- Two of these carry the front pivots of a scrubber's brush deck, one on each side, under the steel chassis plate.
- Datum: chassis underside, and the vertical line through both pivots.
- Pivot axes 98 and 163 mm below the chassis. Each pivot turns in a flanged polymer bush: 14 mm outside, 6 mm shank, flange 20 mm across and 1 mm thick.
- The links' crosspieces begin 40 mm behind the pivots. Nothing may hang lower than 190 mm.
- Worst load, each side: the deck catches an edge and pulls back with 300 N at floor level, 276 mm below the chassis.
- Wet, with detergent and grit.
- Number needed: 800 a year.

Each hanger is a cantilever that must hold two bushes in line, so a flat plate on edge to the pull is enough. I cut it by laser from 6 mm S235, which matches the bush's shank, and weld it to the chassis before powder coating.

The pull gives 300 N × 276 mm = 83 N m at the weld. A plate 44 mm wide and 6 mm thick has 1,936 mm³, so it sees 43 MPa against a yield of 235. It reaches 22 mm behind the pivots, 18 mm short of the links' crosspieces.

The plate ends 180 mm down with 16 mm corners, leaving 10 mm of steel below the lower hole. Both holes are reamed to 14 mm in a jig, because a laser-cut hole is too rough for a pressed bush and the pivot spacing must match the deck's.

The part in CadQuery (millimetres):

```python
"""Link hanger. Z runs up from the floor and X forward from the drive axle: the chassis underside is at Z = 276, the line through both pivots at X = 650."""

import cadquery as cq

CHASSIS_Z = 276
PLATE_T = 6
LINK_X = 650
LINK_Z = (113, 178)

HANGER_HOLES = [(LINK_X, z) for z in LINK_Z]
outline = [(LINK_X - 22, CHASSIS_Z), (LINK_X - 22, 96), (LINK_X + 22, 96), (LINK_X + 22, CHASSIS_Z)]

result = (
    cq.Workplane("XZ")
    .polyline(outline)
    .close()
    .extrude(PLATE_T / 2, both=True)
    .edges("|Y")
    .edges("<Z")
    .fillet(16)
    .faces("<Y")
    .workplane(origin=(0, 0, 0))
    .pushPoints(HANGER_HOLES)
    .hole(14)
)
```
